When the mains drop out, this part alone feeds a 550 W server supply until the partner supply or the mains take over.

- Energy: 580 W for 10 ms, while its voltage falls from 393 V to no less than 340 V.
- Room on the board: 39 mm along the air, 31 mm across, 32 mm high, with power devices on one side and an insulated wall on the other.
- Board: 1.6 mm thick, with two 2 mm holes 10 mm apart.
- Fan air passes over it, at up to about 50 °C.
- The supply is shaken in transport, and the part may be glued as well as soldered.
- One in each supply, 200,000 a year.

The capacitance follows from the energy: 2 × 580 × 0.01 / (393² − 340²) = 299 µF. I buy a 300 µF snap-in electrolytic, rated 420 V and 105 °C. This has no reserve for tolerance or ageing, so parts at the low end miss the 10 ms: one that is 20% under its rating has 240 µF and lasts 8.0 ms, and once it has lost another fifth with age, 192 µF and 6.4 ms. To cover both losses takes 299 / (0.8 × 0.8) = 467 µF, and no single can for this room holds that: by volume, one 30 mm tall would have about 360 µF, and one 35 mm long, laid along the air, about 420 µF. So I can't meet both the energy and the room, and the lead engineer must choose between two ways before the board is made.

- A second capacitor in parallel, 180 µF and 420 V: (300 + 180) × 0.8 × 0.8 = 307 µF. Its can is about 25 mm across and 25 mm tall, so the two take 30 + 25 = 55 mm along the air, 16 mm more than the room has. No gap on the mains side of the board is wide enough for it, and turning the boost choke across the air would free only 14 mm, so other parts there must move as well.
- A main converter that runs down to 306 V, not 340 V. This capacitor and the layout then stay, as 192 µF gives 0.000192 × (393² − 306²) / 2 = 5.84 J, and 5.8 J is needed. The converter's transformer and resonant choke must be designed again for it.

I would try the new layout first, as it leaves the converter alone. Either way, hold-up must then be tested with parts at the low end. Until the choice is made, the model below has the 300 µF capacitor alone, and misses the 10 ms.

A can 25 mm across and 35 mm tall has nearly the same volume but is higher than the room. The 30 × 25 mm can leaves 7 mm above it for air.

Two 1.7 mm leads, 10 mm apart, fit the board's holes and reach 1.4 mm below it for soldering. The wide, low shape also helps against shaking, since its middle is only 12.5 mm above the board. Silicone round its foot takes the rest.

The part in FreeCAD (millimetres):

```python
"""Bulk capacitor."""

import FreeCAD as App
import Part
from FreeCAD import Vector

BOARD_T = 1.6
LEAD_L = BOARD_T + 1.4
LEADS = {
    "bulk capacitor": (1.7, [(0, -5), (0, 5)]),
}


def leads(kind, up=1):
    d, places = LEADS[kind]
    return [
        Part.makeCylinder(d / 2, LEAD_L + up, Vector(x, y, -LEAD_L))
        for x, y in places
    ]


can = Part.makeCylinder(15, 25)
rims = [e for e in can.Edges if isinstance(e.Curve, Part.Circle)]
can = can.makeFillet(1, rims)
can = can.fuse(leads("bulk capacitor"))

result = can
Part.show(result)
```
